Housing of a slide-in scrubbing head. Datum: roller axis, 40 mm above the floor; lengths from the right end.
- Roller 80 x 440 mm, between end plates 444 mm apart. Plate holes, 3.4 mm, (forward, up): (-19, 44.5), (41.5, -24), (6, 50).
- Hangs on two lips 11.5 mm apart, centred 6 mm ahead, tops 57 mm up; groove above them 16.8 x 3.1 mm.
- Eight water jets over the groove's centre, from 30 mm, every 55 mm.
- A foam seal rubs the rear face, 53.5 mm behind; its 32 x 15 mm port is centred 14.5 mm up, at 230 mm.
- Inside the rear wall, M3 threads: squeegee guides at 15.5 and 428.5 mm, 8.5 down and 9.5 up; nozzle at 203 and 257 mm, 14 up.
- The squeegee holder must stop 15 mm below the axis.
- Room: 54 mm behind, 45 ahead (43.5 at 22 up); 30 up at the rear, 53 beside the lips.
- Detergent. 1,500 a year.

Everything that guides the head runs along its length, so one extruded section in 6063-T6 can do most of the work. Its ridge is a T: a head 16 mm wide and 2.5 mm thick rides over the lips on a 10.6 mm neck.

The walls are 2.5 mm thick, and the front one passes the roller with 2 mm to spare. The rear wall ends 15 mm below the axis, where its edge stops the squeegee holder. Thick places in the section take three M3 threads at each end for the end plates.

The rest is cut afterwards. Eight 4 mm holes through the ridge let water fall onto the roller. The rear face has to slide over the foam seal, so the port's edge is chamfered by 0.8 mm and the screws for guides and nozzle are countersunk. The aluminium is left bare, so the detergent must be close to neutral.

The model, in CadQuery:

```python
"""Chamber. x runs forward, y to the left and z up from the floor; the roller's axis is at x = 96, z = 40, and the right end at y = -230."""

import math
import cadquery as cq

RAIL_X = 102
JETS = range(-200, 200, 55)
MODULE_Y = (-230, 214)
MODULE_SCREWS = [(77, 84.5), (137.5, 16), (102, 90)]
NOZZLE_X = (45, 55.6)
NOZZLE_SCREWS = [(-27, 54), (27, 54)]
MODULE_MIDDLE = sum(MODULE_Y) / 2
HOLDER_Z = (10, 18)
BLADE_FLOAT = 7
WALL_LOW = HOLDER_Z[1] + BLADE_FLOAT  # the chamber's rear wall ends here, and stops the holder
PIN_SPAN = 392
PIN_Y = [MODULE_MIDDLE + s * PIN_SPAN / 2 for s in (-1, 1)]
GUIDE_HIGH = 31
GUIDE_SCREWS = [(10.5, -9), (10.5, 9)]
PITCH = {3: 0.5}


def polar(radius, degrees, about=(0, 0)):
    return (about[0] + radius * math.cos(math.radians(degrees)), about[1] + radius * math.sin(math.radians(degrees)))


def outline(workplane, corners):
    """A closed wire on the workplane from corners (u, v) or (u, v, radius)."""
    points, runs = [cq.Vector(c[0], c[1], 0) for c in corners], []
    for k, corner in enumerate(corners):
        here, radius = points[k], corner[2] if len(corner) > 2 else 0
        if not radius:
            runs.append([here])
            continue
        back, on = (points[k - 1] - here).normalized(), (points[(k + 1) % len(points)] - here).normalized()
        half = math.acos(max(-1, min(1, back.dot(on)))) / 2
        leg = radius / math.tan(half)
        runs.append([here + back * leg, here + (back + on).normalized() * (radius / math.sin(half) - radius), here + on * leg])
    wire = workplane.moveTo(runs[0][-1].x, runs[0][-1].y)
    for run in [*runs[1:], runs[0]]:
        wire = wire.lineTo(run[0].x, run[0].y)
        if len(run) == 3:
            wire = wire.threePointArc((run[1].x, run[1].y), (run[2].x, run[2].y))
    return wire.close()


def holes(plane, origin, spots, d, depth, taper=0):
    """Round cutters at the spots, running along the plane's normal."""
    return cq.Workplane(plane, origin=origin).pushPoints(spots).circle(d / 2).extrude(depth, taper=taper)


PORT_WIDE, PORT_Z, PORT_RADIUS = 32, (47, 62), 4
CHAMBER_OUTSIDE = [(42.5, 10), (42.5, 68, 2), (74, 88, 6), (96.7, 92, 1), (96.7, 97.1), (94, 97.1), (94, 99.6), (110, 99.6), (110, 97.1), (107.3, 97.1), (107.3, 92, 1),
                   (114, 88, 6), (140.5, 64, 22), (140.5, 10)]
EAVE, BEND = CHAMBER_OUTSIDE[1:3]
ROOF_SLOPE = math.degrees(math.atan2(BEND[1] - EAVE[1], BEND[0] - EAVE[0]))
ROOF_GROOVES = []
for run in (14, 26):
    ROOF_GROOVES += [polar(run - 1.5, ROOF_SLOPE, EAVE), polar(0.6, ROOF_SLOPE - 90, polar(run, ROOF_SLOPE, EAVE)), polar(run + 1.5, ROOF_SLOPE, EAVE)]
CHAMBER_SECTION = [(42.5, WALL_LOW), CHAMBER_OUTSIDE[1], *ROOF_GROOVES, *CHAMBER_OUTSIDE[2:], (134.5, 10), (134.5, 21, 1), (138, 25, 1), (138, 62.9, 19.5),
                   (112.6, 85.8, 4), (106, 85.5), (98, 85.5), (90, 88.3, 3), (84, 87.3, 1), (81, 80.8, 2), (67.4, 80.8, 2), (45, 66.6, 1), (45, WALL_LOW)]
MODULE_BACK, PORT_CHAMFER, SINK_HEAD = CHAMBER_SECTION[0][0], 0.8, 6.72
WALL = NOZZLE_X[0] - MODULE_BACK
GUIDE_Z = WALL_LOW + GUIDE_HIGH / 2
GUIDE_SPOTS = [(y + math.copysign(u, y), GUIDE_Z + v) for y in PIN_Y for u, v in GUIDE_SCREWS]

part = outline(cq.Workplane("XZ", origin=(0, MODULE_Y[0], 0)), CHAMBER_SECTION).extrude(MODULE_Y[0] - MODULE_Y[1])

port_plane = cq.Workplane("YZ", origin=(MODULE_BACK, 0, sum(PORT_Z) / 2))
port_high = PORT_Z[1] - PORT_Z[0]
port = cq.Sketch().rect(PORT_WIDE, port_high).vertices().fillet(PORT_RADIUS)
port_mouth = (
    cq.Sketch()
    .rect(PORT_WIDE + 2 * PORT_CHAMFER, port_high + 2 * PORT_CHAMFER)
    .vertices()
    .fillet(PORT_RADIUS + PORT_CHAMFER)
)
part = part.cut(port_plane.placeSketch(port).extrude(WALL))
part = part.cut(port_plane.placeSketch(port_mouth).extrude(1, taper=45))  # spares the foam seal

part = part.cut(holes("XY", (0, 0, 84), [(RAIL_X, y) for y in JETS], 4, 16))  # water falls through the ridge onto the roller

# Tapped 8 deep, the core hole running three pitches further.
for end, way in zip(MODULE_Y, (1, -1)):
    part = part.cut(holes("XZ", (0, end, 0), MODULE_SCREWS, 3 - PITCH[3], -way * (8 + 3 * PITCH[3])))
    part = part.cut(holes("XZ", (0, end, 0), MODULE_SCREWS, 3, -way * 8))

part = part.cut(holes("YZ", (MODULE_BACK, 0, 0), GUIDE_SPOTS + NOZZLE_SCREWS, 3.4, WALL))
part = part.cut(holes("YZ", (MODULE_BACK, 0, 0), GUIDE_SPOTS + NOZZLE_SCREWS, SINK_HEAD, 2, taper=45))

result = part
```
